In a toy's leg drive a small ratchet clutch sits on a crankshaft. Something must hold the loaded end of its spring, so that the clutch can be handled as one unit before it is built in.
- Shaft: 2.0 mm steel, knurled, 94 rpm. The seat turns with it. The shaft can shift 0.2 mm endwise each way before its cranks stop it.
- Spring: 4.6 mm outside, 3.9 mm inside, 3.3 mm long as fitted, pressing with 2.1 N, slightly more each time the clutch slips. It must stay centred.
- The spring's far end sits 1.75 mm deep in a 5.1 mm pocket of a gear, which moves 0.55 mm toward the seat when the clutch slips.
- On the other side, 2.7 mm from the gear's face, stands a fixed plate with a 5.2 mm hole. The seat must not rub on it or enter the hole.
- 100,000 a year.

The seat has to fit between gear and plate, grip the shaft and guide the spring, all within a few millimetres. I make it a flanged bush in moulded acetal, which slides well if it ever touches the plate.

The spring takes 3.3 - 1.75 = 1.55 mm outside its pocket, which leaves 1.15 mm up to the plate. A 1 mm flange fits there with 0.15 mm of clearance, but the shaft can shift by 0.2 mm: such a seat rubs on the plate before a crank stops the shaft. So the flange is 0.8 mm thick, and the seat is pressed on only until the spring is 3.3 mm long; that leaves 1.15 - 0.8 - 0.2 = 0.15 mm at worst. At 5.8 mm across the flange covers the whole spring end and is too large for the plate's hole.

A nose of 3.8 mm enters the spring with 0.1 mm of play and keeps it centred. It is 1.5 mm long, and when the gear moves over by 0.55 mm it simply passes inside the 5.1 mm pocket.

The nose also lengthens the bore to 2.3 mm. Less a 0.3 mm lead-in at each end, 1.7 mm of that is tight. At 1.95 mm on the knurled 2.0 mm shaft, that is the grip that holds the spring's 2.1 N.

CAD program (build123d, mm):

```python
"""Spring seat. Pressed on the crankshaft, it loads the spring and makes the clutch one unit; its nose leads the spring."""

import math
from build123d import *

Z = Vector(0, 0, 1)
CUT = Mode.SUBTRACT
DRAFT = 1
PLAY = 0.1
TIGHT_BORE = 1.95
SPRING_D = 4.6
SPRING_WIRE = 0.35
SPRING_SEAT_D, SPRING_SEAT_T, SPRING_SEAT_L = 5.8, 0.8, 2.3  # the flange clears the plate even when the shaft shifts


def tan(degrees):
    return math.tan(math.radians(degrees))


def outline(points):
    """A face through corners (u, v), rounded corners (u, v, radius) and arcs (u, v on the arc, u, v at its end)."""
    ends = [p[2:] if len(p) == 4 else p[:2] for p in points]
    runs = [(a, p[:2], b) if len(p) == 4 else (a, b) for p, a, b in zip(points, ends[-1:] + ends, ends)]
    if sum(a[0] * b[1] - a[1] * b[0] for run in runs for a, b in zip(run, run[1:])) < 0:
        runs = [run[::-1] for run in runs[::-1]]
    face = Face(Wire([Edge.make_three_point_arc(*run) if len(run) == 3 else Edge.make_line(*run) for run in runs]))
    for u, v, radius in (p for p in points if len(p) == 3):
        face = face.fillet_2d(radius, [face.vertices().sort_by_distance((u, v, 0))[0]])
    return face


def peg(at, way, d, length, draft=0):
    """A round boss, pin or hole, d across where it starts; it narrows by the draft."""
    plane = Plane(at, z_dir=way)
    return Solid.make_cone(d / 2, d / 2 - length * tan(draft), length, plane) if draft else Solid.make_cylinder(d / 2, length, plane)


def turned(points, angle=360):
    """An outline of (radius, z) revolved about z."""
    return Solid.revolve(Plane.XZ * outline(points), angle, Axis.Z)


def bore(z0, z1, d=TIGHT_BORE):
    """A shaft's bore, with a lead-in at each end."""
    r = d / 2
    return turned([(0, z0), (r + 0.15, z0), (r, z0 + 0.3), (r, z1 - 0.3), (r + 0.15, z1), (0, z1)])


with BuildPart() as seat:
    add([peg((0, 0, 0), Z, SPRING_SEAT_D, SPRING_SEAT_T), peg((0, 0, SPRING_SEAT_T), Z, SPRING_D - 2 * SPRING_WIRE - PLAY, SPRING_SEAT_L - SPRING_SEAT_T, DRAFT)])
    add(bore(0, SPRING_SEAT_L), mode=CUT)

result = seat.part
```
